Staff walk past the inlet guard of a large exhaust fan and may push on its middle with 150 N. The guard is light 2 mm wire mesh: a flat apron, and on it a square basket whose sides stand 500 mm from the fan's axis and whose face lies 253 mm above the apron. Four equal members, 8,000 a year, must stiffen the basket from outside, meet under a 120 mm steel cap on the axis, and carry the load to four M8 bolts at ±450 mm across and ±572 mm up from the axis, at apron level, with 28 mm washers; they are welded to mesh and cap.

Each bolt is 728 mm from the axis, and each spoke takes a quarter of the push, 37.5 N. Without help from cap or mesh, the moment at the bolt is 27 N·m. On 10 mm wire, with 98 mm³, that is 278 MPa. S355 carries it; 8 mm wire would see over 540 MPa and bend.

The spoke is one wire. It crosses the basket's face, turns down its side and runs out along the apron, with 15 mm bends, so it touches all three meshes and can be tacked to each.

Its inner end stops 15 mm from the axis, which keeps the four ends from colliding under the cap. The outer end curls into an eye with a 14 mm opening. That gives M8 bolts room for the errors of a welded frame, and the 28 mm washers still cover it.

The wire is bent, welded into the guard and zinc coated.

CAD program (FreeCAD, mm):

```python
"""Guard spoke. Z is the fan's axis and X points to the spoke's bolt. The basket rises toward -Z: the apron's mid-plane is at z = -12.3, the face's at z = -265.1."""

from math import asin, cos, radians, sin
import FreeCAD as App
import Part
from FreeCAD import Vector

WALL = 4.5
PAD_HOLES = ((510, 632), (487, 609))
MESH_SINK = 0.2
RAIL_RISE = PAD_HOLES[0][1] - PAD_HOLES[0][0]  # the guard's bolts stand in the fan's drive rails, whose ends run at 45 degrees
MESH_WIRE = 2
BASKET = 500
BASKET_DEEP = 248
GUARD_ROD = 6
GUARD_SPOKE = 10
GUARD_BEND = 15
GUARD_EYE = 12
GUARD_HUB = 15
ROD_LAP, SPOKE_LAP = [d / 2 + MESH_WIRE - MESH_SINK for d in (GUARD_ROD, GUARD_SPOKE)]
FRAME_Z = -WALL - GUARD_ROD / 2  # the rod round the apron's edge lies on the fan housing's wall flange, which is WALL thick
APRON_Z = FRAME_Z - ROD_LAP
HOOP_Z = (APRON_Z - ROD_LAP, APRON_Z - BASKET_DEEP)
FACE_Z = HOOP_Z[1] - ROD_LAP
FOOT_Z, GUARD_Z = APRON_Z - SPOKE_LAP, FACE_Z - SPOKE_LAP
STUD_X = 450
STUD_AT = Vector(STUD_X, STUD_X + RAIL_RISE, 0)


def bend(start, corner, end):
    """A quarter turn of radius GUARD_BEND that rounds off a square corner."""
    centre = start + end - corner
    middle = centre + (corner - centre).normalize() * GUARD_BEND
    return Part.Arc(start, middle, end).toShape()


def guard_spoke_path():
    """Across the basket's face, down its side and out along the apron to an eye."""
    leg = (BASKET + SPOKE_LAP) * STUD_AT.Length / STUD_AT.y
    reach = STUD_AT.Length - leg
    turn = asin(GUARD_EYE / reach)  # the foot runs into the eye on a tangent
    along = Vector(cos(turn), -sin(turn), 0)
    across = Vector(sin(turn), cos(turn), 0)
    eye = Vector(STUD_AT.Length, 0, FOOT_Z)

    hub = Vector(GUARD_HUB, 0, GUARD_Z)
    face_end = Vector(leg - GUARD_BEND, 0, GUARD_Z)
    side_start = Vector(leg, 0, GUARD_Z + GUARD_BEND)
    side_end = Vector(leg, 0, FOOT_Z - GUARD_BEND)
    foot_start = Vector(leg, 0, FOOT_Z) + along * GUARD_BEND
    eye_start = eye - across * GUARD_EYE
    eye_mid = eye + along * GUARD_EYE
    eye_end = eye - along * (GUARD_EYE * cos(radians(10))) + across * (GUARD_EYE * sin(radians(10)))

    return Part.Wire([
        Part.makeLine(hub, face_end),
        bend(face_end, Vector(leg, 0, GUARD_Z), side_start),
        Part.makeLine(side_start, side_end),
        bend(side_end, Vector(leg, 0, FOOT_Z), foot_start),
        Part.makeLine(foot_start, eye_start),
        Part.Arc(eye_start, eye_mid, eye_end).toShape(),
    ])


path = guard_spoke_path()
d = GUARD_SPOKE

profile = Part.Wire([Part.makeCircle(d / 2, Vector(GUARD_HUB, 0, GUARD_Z), Vector(1, 0, 0))])
result = path.makePipeShell([profile], True, False)
Part.show(result)
```
